This lid closes the battery bay of a robotic mower from below and keeps out rain and hose water. The bay's mouth measures 135 mm along the mower and 125 mm across. Measured from its centre, the chassis has M4 threads at -53, 0 and 53 mm along and 70 mm to each side, all flush with its underside. A foam frame, 142 × 132 mm outside, 5.5 mm wide and 3 mm thick, lies between lid and chassis and must end up 2 mm thick. Inside the bay, two screw heads, 7.4 mm across, hang 0.6 mm below the chassis's underside, midway between the sides, 55 mm behind and 39 mm ahead of the bay's centre. The lid may reach 13 mm below that plane. If the mower grounds on a root, half its weight, 70 N, presses on the lid's middle. 30,000 are needed a year.

The lid has to squeeze a seal evenly and survive a root. I mould it in PP-GF30, which is stiff and doesn't mind water. The plate is 143 × 133 mm and 3 mm thick.

Six pads stand 2 mm above the plate at the screws and meet the chassis, so tightening can't crush the foam further. Ears carry the screws outside the seal, and no hole leads into the bay.

Front and rear edges have no screw between the sides. A rib round the underside, 5 mm deep, stiffens them. A thinner rib on top stands just inside the foam frame and keeps it in place during fitting.

With 70 N in the middle, a plate held at all four edges sinks by 0.127 × 70 × 133² / (5,000 × 3³) = 1.2 mm. The front and rear edges have only foam above them, so the rib there carries about a quarter of the load at each end, over the 140 mm between the screws. With 25 mm of plate its second moment of area is 250 mm⁴, and under a load that peaks at midspan it gives by 17.5 × 140³ / (62 × 5,000 × 250) = 0.6 mm. The middle thus sinks by about 1.8 mm. The screw heads are 1.4 mm away, but no nearer to the middle than 35 mm. There the plate's own share falls to 0.7 mm, which makes 0.7 + 0.6 = 1.3 mm, so they only just stay clear.

The part in FreeCAD (millimetres):

```python
"""Battery lid as mounted: X forward, Z up. The chassis's underside is at z = 72, the bay's centre at x = 5, y = 0."""

import math
import FreeCAD as App
import Part
from FreeCAD import Vector


def tan(a):
    return math.tan(math.radians(a))


def pairs(*spots):
    return [(x, s * y) for x, y in spots for s in (-1, 1)]


def rect(x0, x1, y0, y1, r):
    return [(x0, y0, r), (x1, y0, r), (x1, y1, r), (x0, y1, r)]


def outline(corners, z, grow):
    """A closed wire through counter-clockwise corners (x, y, radius), grown outward by grow."""
    spots = [Vector(c[0], c[1], z) for c in corners]
    bends = []
    for k, corner in enumerate(corners):
        u = (spots[k] - spots[k - 1]).normalize()
        v = (spots[(k + 1) % len(spots)] - spots[k]).normalize()
        tip = spots[k] + Vector(u.y + v.y, -u.x - v.x, 0) * (grow / (1 + u.dot(v)))
        if len(corner) < 3:
            bends.append([tip])
            continue
        half = u.getAngle(v) / 2
        r = corner[2] + grow
        leg = r * math.tan(half)
        bends.append([tip - u * leg, tip + (v - u).normalize() * (r / math.cos(half) - r), tip + v * leg])
    edges = []
    for bend, after in zip(bends, bends[1:] + bends[:1]):
        if len(bend) == 3:
            edges.append(Part.Arc(*bend).toShape())
        edges.append(Part.LineSegment(bend[-1], after[0]).toShape())
    return Part.Wire(edges)


def drafted(corners, z0, z1, grow=0, draft=1):
    """A prism that is largest at z0 and narrows toward z1."""
    levels = [(z0, grow), (z1, grow - abs(z1 - z0) * tan(draft))]
    return Part.makeLoft([outline(corners, z, g) for z, g in levels], True, True)


def peg(x, y, d, z0, z1, draft=0.7):
    """A boss: d across at z0, narrowing toward z1."""
    return Part.makeCone(d / 2, d / 2 - (z1 - z0) * tan(draft), z1 - z0, Vector(x, y, z0))


def rod(x, y, d, z0, z1):
    return Part.makeCylinder(d / 2, z1 - z0, Vector(x, y, z0))


WALL = 3
CLEAR = 4.4
BAY_Z = 72
STEP_X = (-66, -286)
BAY_SCREWS = pairs((-48, 70), (5, 70), (58, 70))


def ear(x, y, heading, z0, z1, reach=6):
    solid = drafted([(-reach, -4.6), (4.3, -4.3, 4), (4.3, 4.3, 4), (-reach, 4.6)], z0, z1, 0, 0.8)
    return solid.rotated(Vector(0, 0, 0), Vector(0, 0, 1), heading).translated(Vector(x, y, 0))


BAY_RIM = rect(STEP_X[0] - 0.5, 76.5, -66.5, 66.5, 10)
BAY_SEAL_GAP = 2
BAY_LID_Z = BAY_Z - BAY_SEAL_GAP - WALL

lid = drafted(BAY_RIM, BAY_LID_Z + WALL, BAY_LID_Z)
lid = lid.multiFuse([ear(x, y, math.copysign(90, y), BAY_LID_Z + WALL, BAY_LID_Z) for x, y in BAY_SCREWS])

skirt = drafted(BAY_RIM, BAY_LID_Z + 1, BAY_LID_Z - 5, -2.5, 2).cut(drafted(BAY_RIM, BAY_LID_Z - 6, BAY_LID_Z + 2, -5, 2))
lid = lid.multiFuse([peg(x, y, 7.6, BAY_LID_Z + 1, BAY_Z) for x, y in BAY_SCREWS] + [skirt])

rib = drafted(BAY_RIM, BAY_LID_Z + 1, BAY_Z + 1.5, -6.2).cut(drafted(BAY_RIM, BAY_Z + 2, BAY_LID_Z, -8))  # locates the seal
lid = lid.fuse(rib)

lid = lid.cut([rod(x, y, CLEAR, 60, 80) for x, y in BAY_SCREWS])

result = lid.removeSplitter()
Part.show(result)
```
